- Job: links a mitre gear and a spur gear on the two sides of a wall in a robot's wrist.
- Datum: the point where the mitre gears' axes cross. Distances run outward along the shaft.
- Mitre gear: 15 mm bore, 5 mm key, back of its hub at 33 mm, then a 1 mm shim.
- Bearings: two angular contact bearings of 15 mm bore, at 34 to 43 and 85 to 94 mm, with a 1 mm preload shim at 84 to 85 mm.
- Seal: 18 mm bore, at 74 to 81 mm, between two oil rooms.
- Spur gear: 15 mm bore, 5 mm key, at 95 to 114 mm behind a 1 mm shim, held by a circlip.
- Keep 10 mm clear of the datum, where another shaft points in.
- Torque 14 N m at peak, both ways, up to 5,700 rpm.
- 3,000 a year.

The seal rubs at about 5 m/s, so its track must be hard. 42CrMo4 can be induction-hardened just there, and the rest stays tough.

The shaft is 100 mm long, from 17 to 117 mm. It is 20 mm thick in the middle, 18 mm under the seal and 15 mm at both ends. Each step does a job: the 20 mm part stops the inner bearing, and the 18 mm part stops the preload shim. The seal's lip passes freely over the 15 mm end.

Keyseats are 3 mm deep. Counting only the 12 mm left beside them, 14 N m makes about 41 MPa. Both gears and bearings are light press fits on ground seats, and a groove near the outer end takes the spur gear's circlip.

It is turned and key-seated, then hardened under the seal and ground.

The model, in CadQuery:

```python
"""Cross shaft. z = 0 is its outer end, 117 mm from the datum, and z runs toward the datum. The _Y values count from the datum, negative outward."""

import cadquery as cq

SNUG = 0.01
KEY_5 = (5, 14, 3, 2.3)  # width, length, sunk, proud
B_6002 = (15, 32, 9)  # bore, d, width
CLIP_15 = (14.3, 19.5, 1)
SEAL_SLEEVE = (18, 28, 7)
THIN_SHAFT_D = B_6002[0]
CROSS_SHAFT_Y = -117
SPUR_Y = -114
CROSS_SHAFT_KEYS = (12, 91)
EDGE = 0.7


def rod(d, start, length):
    return cq.Workplane("XY", origin=(0, 0, start)).circle(d / 2).extrude(length)


def clip_groove(clip, z):
    """The groove of a shaft circlip that lies from z on."""
    bore, d, width = clip
    return (
        cq.Workplane("XY", origin=(0, 0, z - 0.05))
        .circle(d / 2)
        .circle(bore / 2)
        .extrude(width + 0.1)
    )


def key_seats(key, d, heights):
    """The seats of keys in a shaft."""
    width, length, sunk, proud = key
    return (
        cq.Workplane("YZ", origin=(d / 2 - sunk, 0, 0))
        .pushPoints([(0, z) for z in heights])
        .slot2D(length, width, 90)
        .extrude(sunk + proud - 0.3)
    )


def make_cross_shaft():
    outer_end = rod(THIN_SHAFT_D + SNUG, 0, 33).faces("<Z").edges().chamfer(EDGE)
    sleeve_seat = rod(SEAL_SLEEVE[0], 33, 14).faces("<Z").edges().chamfer(EDGE)
    collar = (
        rod(20, 47, 27)
        .faces("<Z").edges().chamfer(0.5)
        .faces(">Z").edges().chamfer(EDGE)
    )
    inner_end = rod(THIN_SHAFT_D + SNUG, 74, 26).faces(">Z").edges().chamfer(EDGE)
    return (
        outer_end.union(sleeve_seat)
        .union(collar)
        .union(inner_end)
        .cut(clip_groove(CLIP_15, SPUR_Y - CLIP_15[2] - CROSS_SHAFT_Y))
        .cut(key_seats(KEY_5, THIN_SHAFT_D, CROSS_SHAFT_KEYS))
    )


result = make_cross_shaft()
```
